- Closes the bottom of a welded aluminium switchgear box, and forms the lower strip of its door frame.
- Datum: middle of the box's lower front edge. x runs along, y back, z up.
- The box's front and ends are one folded 2 mm sheet. Inside faces: y = 2 and x = ±463, with 2 mm bend radii in the corners.
- At the rear the sheet turns in, from x = ±465 to ±433, between y = 208 and 210.
- The door frame must be flat at y = 210. Door posts with 7.1 mm shanks are pressed in at x = −225, 0 and 225, z = 22. A 10 mm wide seal runs 5 mm from the lower edge.
- IP54, outdoors. Nothing stands on this part.
- 10 a year.

The floor is a tray with one bend: a flat that fits inside the box, and a 32 mm flange up at the rear. The flange is as wide as the box's own returns, so the seal and the posts find the same strip all round. Three 7.1 mm holes take the posts.

It is 2 mm 5052, like the sheet that it is welded to, so both edges melt alike. Laser and one fold suit ten a year.

The rear corners need care, because the box's returns already fill them. The flange stops at x = ±432.5, 0.5 mm short of them. Beyond it a flat tab runs on to y = 208, against the returns' inner face, and closes the corner. The 1.5 mm relief between flange and tab is welded shut. So is the 0.5 mm slit between flange and returns, or water would pass behind the seal that crosses it; its weld is ground flush at y = 210. The outer corners are rounded to 2.5 mm, to clear the 2 mm bends.

The model, in CadQuery:

```python
"""Cabinet floor. Its origin is the brief's datum, but its x, y and z are the brief's y, z and x."""

import cadquery as cq

CABINET_W, CABINET_D, CABINET_T = 930, 210, 2
CABINET_Z = 467
RETURN = 32
RELIEF = 1.5
DOOR_IN = 22
FLOOR_SCREWS = [(x, CABINET_Z + DOOR_IN) for x in (-225, 0, 225)]
DOOR_SHANK = 7.1


def fold_section(t, r):
    """The section of a folded sheet, with its outer face along the bottom and the front."""
    return (
        cq.Workplane("XY")
        .moveTo(CABINET_T, 0)
        .lineTo(CABINET_D - r - t, 0)
        .tangentArcPoint((CABINET_D, r + t), relative=False)
        .lineTo(CABINET_D, RETURN)
        .lineTo(CABINET_D - t, RETURN)
        .lineTo(CABINET_D - t, r + t)
        .tangentArcPoint((CABINET_D - r - t, t), relative=False)
        .lineTo(CABINET_T, t)
        .close()
    )


def corner_tabs(body, half, to):
    """At the rear corners of the floor or roof, the flange makes way for the body's, and a flat tab closes the corner. Its relief is welded shut."""
    root = CABINET_D - 3 * CABINET_T
    inner = CABINET_W / 2 - RETURN - 0.5 + RELIEF
    for s in (-1, 1):
        notch = cq.Workplane("XY").box(2 * (CABINET_D - root), 100, 2 * RETURN + 1)
        body = body.cut(notch.translate((CABINET_D, 0, s * CABINET_W / 2)))
        tab = cq.Workplane("XY").box(to - root, CABINET_T, half - inner, centered=(False, False, True))
        body = body.union(tab.translate((root, 0, s * (inner + half) / 2)))
    return body


half = CABINET_W / 2 - CABINET_T
floor = fold_section(CABINET_T, CABINET_T).extrude(half, both=True)
floor = corner_tabs(floor, half, CABINET_D - CABINET_T)
floor = floor.faces("<Z or >Z").edges("|Y").fillet(CABINET_T + 0.5)

screws = (
    cq.Workplane("YZ", origin=(CABINET_D, 0, 0))
    .pushPoints([(z - CABINET_Z, x) for x, z in FLOOR_SCREWS])
    .circle(DOOR_SHANK / 2)
    .extrude(-CABINET_T)
)

result = floor.cut(screws)
```
